Please design a mount for two cameras under a robot's forearm. Datum is the centre of a 30 mm square cross tube, on the forearm's middle plane. The tube has through holes for M6 bolts, 22 mm to the right and 18 mm to the left. The claw camera weighs 0.4 kg, has a 60 × 64 mm top and hangs from two M6 screws at 48 mm left, 39 and 67 mm ahead. The aiming camera weighs 0.09 kg and stands on two M4 screws at 153 mm left, 8 mm ahead of and behind the tube's centre. A boom tube runs fore and aft between 105 and 135 mm left, its underside level with the cross tube's. Pictures must stay steady on rough ground: allow 10 g. We make 25 a year.

All the seats can share one plane, the underside of the cross tube, so a flat plate does the job with no bends. It is laser-cut from 6 mm 5052-H32 and measures 203 × 97 mm.

A 30 mm wide bar lies under the cross tube and carries both M6 bolts. It runs on beneath the boom and comes out beyond it, where the aiming camera stands on top with a free view along the boom. A broad tongue reaches 82 mm ahead for the claw camera; its right edge slopes back to the bar.

At 10 g the claw camera pulls with 39 N, 38 mm ahead of the bar: 1.5 N m. Where the tongue leaves the bar it is 114 mm wide, with 684 mm³ of section modulus, so the stress is 2.2 MPa. The 6 mm is there for stiffness: the aiming camera's 8.8 N, 135 mm beyond the nearer bolt, bends the 30 mm bar by at most 0.2 mm. Every hole is plain, so the laser finishes the part.

CAD program (FreeCAD, mm):

```python
"""Sight bracket. +x is left and -y is ahead. The cross tube's centre is at (0, -372, 21); the plate's underside is z = 0."""

import FreeCAD as App
import Part
from FreeCAD import Vector

CLEAR = {3: 3.4, 4: 4.5, 5: 5.5, 6: 6.6, 8: 9, 10: 11, 12: 13}


def grid(xs, ys):
    return [(x, y) for x in xs for y in ys]


def both(size):
    return -size, size


CAMERA_SCREWS = grid((0,), both(8))
CROSS_Y, CROSS_BOLTS = (-105, -293, -372), (-22, 18)
SIGHT_AT, SIGHT_SCREWS, BOOM_CAMERA_AT = (48, -425), both(14), (153, CROSS_Y[2])
PEDESTAL_T = 6


def plate(thickness, *corners):
    """A plate on z = 0 through corners (x, y, radius)."""
    points = [Vector(x, y, 0) for x, y, radius in corners]
    solid = Part.Face(Part.makePolygon(points + points[:1])).extrude(Vector(0, 0, thickness))
    for x, y, radius in corners:
        middle = Vector(x, y, thickness / 2)
        solid = solid.makeFillet(radius, [e for e in solid.Edges if e.CenterOfMass.distanceToPoint(middle) < 0.001])
    return solid


def holes(points, d, top):
    """Holes down from the face at z = top, through to z = 0."""
    return [Part.makeCylinder(d / 2, top, Vector(x, y, 0)) for x, y in points]


x, y = BOOM_CAMERA_AT
piece = plate(PEDESTAL_T, (-36, y + 15, 4), (-36, y - 15, 4), (20, y - 82, 6), (78, y - 82, 4), (78, y - 15, 4), (x + 14, y - 15, 4), (x + 14, y + 15, 4))
piece = piece.cut(
    holes([(x + u, y + v) for u, v in CAMERA_SCREWS], CLEAR[4], PEDESTAL_T)
    + holes(grid(CROSS_BOLTS, (y,)), CLEAR[6], PEDESTAL_T)
    + holes([(SIGHT_AT[0], SIGHT_AT[1] + v) for v in SIGHT_SCREWS], CLEAR[6], PEDESTAL_T)
)

result = piece
Part.show(result)
```
